- Hinge pin for the finger block of a prosthetic hand: 32.5° of swing, 100,000 strokes, greased, some damp.
- Datum: outer face of the thumb-side frame plate; distances run toward the little finger.
- Frame plates with 3 mm holes: 0 to 2.3 and 29.8 to 31.3 mm.
- Finger cores with 3 mm holes: −17.7 to −15.4, 2.7 to 5.0, 24.2 to 26.5 and 39.3 to 41.6 mm.
- Plastic lugs with 3.1 mm holes between them; the third begins at 27.6 mm, the last runs from 41.9 to 46.9 mm.
- The finger block is 77.5 mm wide, from −25.1 to 52.4 mm. Nothing may stand out of it. Its bore for the pin is open at both sides, 3 mm wide round the pin and 3.4 mm beyond the pin's ends, so that a drift from the little finger's side can push the pin out.
- Load: up to about 550 N at the thumb-side plate.
- A fitter must be able to draw the pin and change the fingers.
- Needed: 1,000 a year.

Steel swings on steel here with only grease between, so I want a hard surface that does not rust: 420 stainless, hardened and ground centreless. The hardness also serves the load. A core stands 0.4 mm from the loaded plate, 2.7 mm from middle to middle, and bends the pin there with about 550 × 2.7 / 2.55 mm³ = 580 MPa.

At 2.96 mm it slides through every 3 mm hole, and no press fit stands in the way of a finger change. It is 63.5 mm long. That covers all four cores, enters the last lug by 3 mm and leaves both ends well inside the block.

One groove, 2.3 mm at its root, takes a retaining clip. It sits just past the third core, in the 1.1 mm gap before the next lug, so the pin cannot wander either way. The leading end has a longer chamfer, 0.7 mm, to find its way through the ten holes of plates, cores and lugs. A plain bar with one groove is quick to turn.

The model, in CadQuery:

```python
"""Knuckle pin. Slides through all four cores and both sides of the frame; its clip lies between the ring finger's core and the third lug.
The pin's z runs toward the little finger; the brief's datum, the outer face of the thumb-side plate, lies at z = -13.4."""

import cadquery as cq

LINK_T = 2.28
RUN = 0.04
LEAD_IN = 0.3
PIN_D = 3
SMALL_CLIP = (2.3, 6, 0.6)
CLIP_PLAY = 0.05
KNUCKLE_PIN_Y = (-32, 31.5)
RING_Y = 10.8  # y of the steel core
RING_FACE = RING_Y + LINK_T


def start(d, z, edge=LEAD_IN):
    return [(d - 2 * edge, z), (d, z + edge)]


def finish(d, z, edge=LEAD_IN):
    return [(d, z - edge), (d - 2 * edge, z)]


def groove(d, root, z, width):
    return [(d, z), (root, z), (root, z + width), (d, z + width)]


def clip_groove(d, z, clip):
    return groove(d, clip[0], z, clip[2] + CLIP_PLAY)


KNUCKLE_CLIP_Y = RING_FACE + 0.2
KNUCKLE_PIN_PROFILE = [*start(PIN_D - RUN, KNUCKLE_PIN_Y[0]), *clip_groove(PIN_D - RUN, KNUCKLE_CLIP_Y, SMALL_CLIP), *finish(PIN_D - RUN, KNUCKLE_PIN_Y[1], 0.7)]

outside = [(d / 2, z) for d, z in KNUCKLE_PIN_PROFILE]
inside = [(0, KNUCKLE_PIN_Y[1]), (0, KNUCKLE_PIN_Y[0])]

result = (
    cq.Workplane("XZ")
    .polyline(outside + inside)
    .close()
    .revolve(360, (0, 0, 0), (0, 1, 0))
)
```
